Close the rear of a sheet-steel tool drawer that holds 20 kg. Datum: the plane of the weld tabs at the body's rear end, and the underside of its floor.

- The body is 511.8 mm wide outside and 92 mm high.
- Its tabs lie in the datum plane: 15 mm wide at each side, up to 81.5 mm high, and 15 mm high along the floor.
- The rolled top edges of its sides end 2.5 mm ahead of the plane.
- With the drawer shut, lock hooks wait 5 mm behind the plane.
- Tools slide against this part when the drawer is slammed, and hands reach over its top edge.
- Oil and damp, indoors.
- Quantity: 30,000 a year.

A flat panel on the body's tabs is enough, in 0.61 mm DC01, spot welded and powder coated with the drawer. It is 509.8 mm wide, 1 mm inside the body at each side, so it never stands out toward the slides. Its height matches the sides at 92 mm.

The top edge needs a fold, both for the hands and to stiffen a span of half a metre against sliding tools. I hem it 8 mm deep. Turned outward, the hem would still clear the lock hooks by 3.2 mm. I turn it into the drawer, as on the sides, to keep the rear flat. There it ends 2.5 mm above the side tabs and stays clear of the sides' rolled edges.

A progressive die trims and hems it at this volume. The panel must be welded with its hem inward, so the fixture has to refuse it the other way round.

CAD program (OpenSCAD, mm):

```openscad
// Drawer back. y = 0 is its rear face and +y points into the drawer, so the plane of the tabs
// lies at y = THIN; z = 0 is the underside of the drawer's floor.

$fn = 96;

THIN = 0.61;
HEM = 8;
WIDTH = 615;
POST = 38;
HALF = WIDTH / 2;
JAMB = HALF - POST;
CARRIER_X = JAMB - 3;
SIDE_ROOM = 10.6;  // 10.4 when coated; the slide's float tabs take up 10 to 11
DRAWER_W = 2 * (CARRIER_X - SIDE_ROOM);
DRAWER_H = 92;

eps = 0.01;

// Section of an edge folded back on itself: the crest on y = 0, the first leg from x = 0.
module hem(t, gap, length = HEM) {
    mid = t + gap / 2;
    steps = $fn / 2;
    polygon(concat(
        [[0, -length]],
        [for (i = [0 : steps]) let (a = 180 - 180 * i / steps)
            [mid + mid * cos(a), -mid + mid * sin(a)]],
        [[2 * mid, -length], [t + gap, -length]],
        [for (i = [0 : steps]) let (a = 180 * i / steps)
            [mid + gap / 2 * cos(a), -mid + gap / 2 * sin(a)]],
        [[t, -length]]
    ));
}

width = DRAWER_W - 2;
height = DRAWER_H;

module panel() {
    rotate([90, 0, 90])
        linear_extrude(width, center = true) {
            square([THIN, height - HEM + eps]);
            translate([0, height]) hem(THIN, THIN);
        }
}

panel();
```
